This is the horizontal grid wire in the flat front wall of a laundry hamper. Four go in each wall, so we need 200,000 a year.

Take the plane through the centres of the wall's frame wire as datum, and measure sideways from mid-width. The frame's uprights are 4 mm wire at 200 mm each side. Six lighter uprights, 2.5 mm wire, stand at 28.6, 85.7 and 142.9 mm each side, with their centres 3.05 mm in front of the datum. Your wire is resistance welded to all eight, with 0.2 mm of setdown, and every end must lap the frame.

Bulging laundry presses on it with at most 45 N, spread along its length and shared with the uprights. The hamper folds, so the wall should be thin. It is coated after welding and lives in damp bathrooms.

A straight wire cannot do this. If it touches the backs of the light uprights, it runs into the frame; if it lies in front of them, its ends miss the frame and the wall is 2.3 mm thicker.

So the middle runs behind the uprights, 0.75 mm in front of the datum, where 2.5 mm wire is flush with the frame's front. It bends slightly 2.5 mm past the last light upright on each side and slants forward, to cross the frame with its centre at 3.05 mm. Each end runs 2 mm past the frame's centre, so that the weld has wire on both sides.

The material is low-carbon C10C wire for resistance welding, cut from the coil and set over at both ends. The eight welds let the uprights share the laundry's push, which this wire could not carry alone over 400 mm.

The part in FreeCAD (millimetres):

```python
"""Front level wire."""

import math

import FreeCAD as App
import Part
from FreeCAD import Vector

FRAME_D = 4
GRID_D = 2.5
BEND = 1.5  # centre-line radius, in wire diameters
OVERHANG = 2  # of a grid wire's end, past the centre of the last wire that it crosses
SETDOWN = 0.2
TOUCH = (FRAME_D + GRID_D) / 2
LAP = TOUCH - SETDOWN  # from a frame's plane to the wires that are welded on it
FLUSH = TOUCH - GRID_D  # and to the wires under those, whose ends are set over to lap the frame too
WIDTH = 400
COLUMNS = 7


def spaced(count, pitch):
    return [(i - (count - 1) / 2) * pitch for i in range(count)]


def left_and_right(corners):
    return corners + [(-x, y, z) for x, y, z in reversed(corners)]


def set_end(last, frame, lap):
    """The end of a wire and the slight bend past its last crossing, as (along it, off the frame's plane)."""
    bend = last + GRID_D
    return [(frame + OVERHANG, lap + (lap - FLUSH) * OVERHANG / (frame - bend)), (bend, FLUSH)]


def rounded(corners, radius):
    """The path through the corners, with an arc at each bend."""
    edges = []
    start = corners[0]
    for before, corner, after in zip(corners, corners[1:], corners[2:]):
        back = (before - corner).normalize()
        ahead = (after - corner).normalize()
        half = back.getAngle(ahead) / 2
        setback = radius / math.tan(half)
        inward = (back + ahead).normalize()
        arc_start = corner + back * setback
        arc_middle = corner + inward * (radius / math.sin(half) - radius)
        arc_end = corner + ahead * setback
        edges.append(Part.LineSegment(start, arc_start).toShape())
        edges.append(Part.Arc(arc_start, arc_middle, arc_end).toShape())
        start = arc_end
    edges.append(Part.LineSegment(start, corners[-1]).toShape())
    return Part.Wire(edges)


COLUMN_X = spaced(COLUMNS - 1, WIDTH / COLUMNS)
FRONT_LEVEL_WIRE = left_and_right([(x, -off, 0) for x, off in set_end(COLUMN_X[-1], WIDTH / 2, LAP)])
corners = [Vector(*corner) for corner in FRONT_LEVEL_WIRE]
d = GRID_D

path = rounded(corners, BEND * d)
profile = Part.Wire(Part.Circle(corners[0], corners[1] - corners[0], d / 2).toShape())
wire = path.makePipeShell([profile], True, False)

result = wire
Part.show(result)
```
